Grease must stay inside a wrist gear where its input shaft comes out, and the shaft's bearing must stay in its seat. One small cap should do both; the quantity is 60 a year.

Take the bearing's outer face as zero, outward positive. The bearing is 10 × 19 × 5 mm, and its turning inner ring is 13 mm across. Outside it the shaft wears a 12 mm sleeve, on which a bought lip seal, 12 × 17 × 2.5 mm, must run. The cover round the bearing is aluminium, flat at zero, with 6 mm of depth for threads, which open into the grease behind it. It offers a round recess up to 38 mm across. At +3.5 a pulley flange, 32 mm across, turns over the cap. The only loads are light end thrust and the seal's press fit.

Height is the tight dimension: seal and bearing stop have to fit under the pulley. The seal takes 2.5 mm. I add a 0.5 mm lip beneath it, which makes a 3 mm cap and leaves 0.5 mm of air to the pulley.

The lip has a 16 mm bore. On one side it backs the seal; on the other it laps the bearing's outer ring by 1.5 mm all round, and stays clear of the turning inner ring.

The cap is turned from 7075 at 35 mm diameter. Three M3 screws on a 26 mm circle hold it. They have to be countersunk, for any head standing above the face would meet the pulley. On that circle the countersinks leave about 1 mm of metal to the seal's bore and to the rim. With 8 mm screws, 5 mm of thread is engaged in the cover.

The seal closes only the way along the shaft. Grease could still creep round the bearing's outer ring and out under a dry cap, or up the screw threads. I therefore fit the cap with a thin film of anaerobic flange sealant on its underside, from 21 mm diameter outward to keep it off the bearing, and with sealing thread locker on the three screws. The screws squeeze the film out until metal meets metal, so the lip still stops the bearing.

The model, in build123d:

```python
"""Bearing cap. z points outward; the bearing's outer face, the brief's zero, is at z = 52.5."""

import math
from collections import namedtuple
from build123d import *

UP = Rot(0, 0, 0)
FRONT = Rot(0, 90, 0)
LEAD_IN = 0.5
DRILL_POINT = 140
SEAL_LEAD_IN = 2.5
SEAL_LEAD_ANGLE = 30
PITCH = {3: 0.5, 4: 0.7, 5: 0.8, 6: 1, 6.35: 1.27, 8: 1.25, 10: 1.5, 12: 1.75, 32: 1.5}
CLEAR = {3: 3.4, 4: 4.5, 5: 5.5, 6: 6.6, 6.35: 7, 8: 9, 10: 11, 12: 13.5, 20: 22}
SUNK_HEAD = 2.24  # ISO 10642, in diameters
KEY_W = 3
KEY_DEPTH = 1.8
CupSet = namedtuple("CupSet", "d width pcd pitch_d boss bore boss_pcd boss_n")
BEND_SET = CupSet(70, 7.5, 62, 50.8, 32, 16, 24, 8)


class Bearing(namedtuple("Bearing", "bore d width")):
    seat = property(lambda self: self.d - (0.03 if self.d > 40 else 0.01))  # N7, or K7 for small ones
    journal = property(lambda self: self.bore + (0.01 if self.bore > 10 else 0.004))  # k5
    sliding_seat = property(lambda self: self.d + 0.005)  # H6
    bonded_seat = property(lambda self: self.d + 0.03)  # F7: the ring is set in retaining compound, and keeps its running clearance
    sliding_journal = property(lambda self: self.bore - 0.005)  # h5


B6800 = Bearing(10, 19, 5)
SHAFT_SEAL = Bearing(12, 17, 2.5)
BEARING_CAP = (35, 3)
BEARING_CAP_PCD = 26
BEND_SEAT_Y = 38
Hole = namedtuple("Hole", "kind place d depth")  # place: the mouth, with z out of the metal


def ring(at, pcd, count, start=0):
    """Places on a bolt circle."""
    return [at * Rot(0, 0, start + 360 * k / count) * Pos(pcd / 2, 0, 0) for k in range(count)]


def holes(kind, places, d, depth):
    """Kinds: drill, tap, ream; sink (countersink); bore (flat floor); seat (a bore that fits, with a lead-in); gland (a seat that an O-ring enters)."""
    return [Hole(kind, place, d, depth) for place in (places if isinstance(places, list) else [places])]


def hole_profile(kind, d, depth):
    point = lambda r, z: [(r, z), (0, z - r / math.tan(math.radians(DRILL_POINT / 2)))]
    r = d / 2
    if kind == "tap":
        core = r - PITCH[d] / 2
        return [(0, 0), (r, 0), (r, -depth), (core, -depth), *point(core, -depth - 3 * PITCH[d])]
    if kind == "ream":
        return [(0, 0), (r, 0), (r, -depth), (r - 0.1, -depth), *point(r - 0.1, -depth - 1.5)]
    if kind == "seat":
        return [(0, 0), (r + LEAD_IN, 0), (r, -LEAD_IN), (r, -depth), (0, -depth)]
    if kind == "gland":
        return [(0, 0), (r + SEAL_LEAD_IN * math.tan(math.radians(SEAL_LEAD_ANGLE)), 0), (r, -SEAL_LEAD_IN), (r, -depth), (0, -depth)]
    return {"drill": [(0, 0), (r, 0), *point(r, -depth)], "bore": [(0, 0), (r, 0), (r, -depth), (0, -depth)], "sink": [(0, 0), (r, 0), (0, -r)]}[kind]


def spun(profile):
    """A solid of revolution about z from (radius, z) corners."""
    return Solid.revolve(Face(Wire.make_polygon([(r, 0, z) for r, z in profile])), 360, Axis.Z)


def turned(profile, at=UP, mode=Mode.ADD):
    add(at * spun(profile), mode=mode)


def cut_holes(features):
    for kind in ("bore", "seat", "gland", "drill", "tap", "ream", "sink"):
        for size in sorted({(h.d, h.depth) for h in features if h.kind == kind}):
            tool = spun(hole_profile(kind, *size))
            add([h.place * tool for h in features if h.kind == kind and (h.d, h.depth) == size], mode=Mode.SUBTRACT)


def stepped(outside, inside=None, edge=LEAD_IN):
    """The profile of a turned piece from (diameter, from z, to z) steps, with each outside corner chamfered. A step may taper: (d0, d1)."""
    run = lambda steps: [(r / 2, z) for d, *ends in steps for r, z in zip(d if isinstance(d, tuple) else (d, d), ends)]
    points = run(outside) + run(inside or [(0, outside[0][1], outside[-1][2])])[::-1]
    points = [Vector(*p) for p, q in zip(points, points[1:] + points[:1]) if p != q]
    profile = []
    for a, b, c in zip(points[-1:] + points, points, points[1:] + points[:1]):
        come, go = (b - a).normalized(), (c - b).normalized()
        size = min(edge, 0.3 * (b - a).length, 0.3 * (c - b).length)
        profile += [b - come * size, b + go * size] if b.X > 0 and come.cross(go).Z > 0.9 else [b]
    return [(round(p.X, 3), round(p.Y, 3)) for p in profile]


def keyseat(at, length, width=KEY_W, depth=KEY_DEPTH):
    """A round-ended keyseat along the place's x."""
    with BuildSketch(Plane(at), mode=Mode.PRIVATE) as slot:
        SlotOverall(length, width)
    extrude(slot.sketch, -depth, mode=Mode.SUBTRACT)


def on_shaft(d, z):
    """The place on a shaft along z, on its +x side, with x along the shaft."""
    return Pos(d / 2, 0, z) * FRONT


SEAL_SHOULDER_D = SHAFT_SEAL.d - 1
SPLINE_TOP = BEND_SEAT_Y + BEND_SET.width
CAP_Y = SPLINE_TOP + 2 + B6800.width  # the underside: flange sealant from 21 mm diameter outward, and sealing thread locker on the screws
CAP_TOP = CAP_Y + BEARING_CAP[1]
CAP_STEPS = ([(BEARING_CAP[0], CAP_Y, CAP_TOP)], [(SEAL_SHOULDER_D, CAP_Y, CAP_TOP - SHAFT_SEAL.width), (SHAFT_SEAL.d, CAP_TOP - SHAFT_SEAL.width, CAP_TOP)], 0.3)


def sunk(places, d, depth):
    """Holes for countersunk screws."""
    return holes("drill", places, CLEAR[d], depth + 1) + holes("sink", places, SUNK_HEAD * d, 0)


CAP_PLACES = ring(Pos(0, 0, CAP_TOP), BEARING_CAP_PCD, 3, 60)
CAP_HOLES = sunk(CAP_PLACES, 3, BEARING_CAP[1])
steps = CAP_STEPS
features = CAP_HOLES
keyseats = ()

with BuildPart() as piece:
    turned(stepped(*steps))
    cut_holes(features)
    for d, z, length in keyseats:
        keyseat(on_shaft(d, z), length)

result = piece.part
```
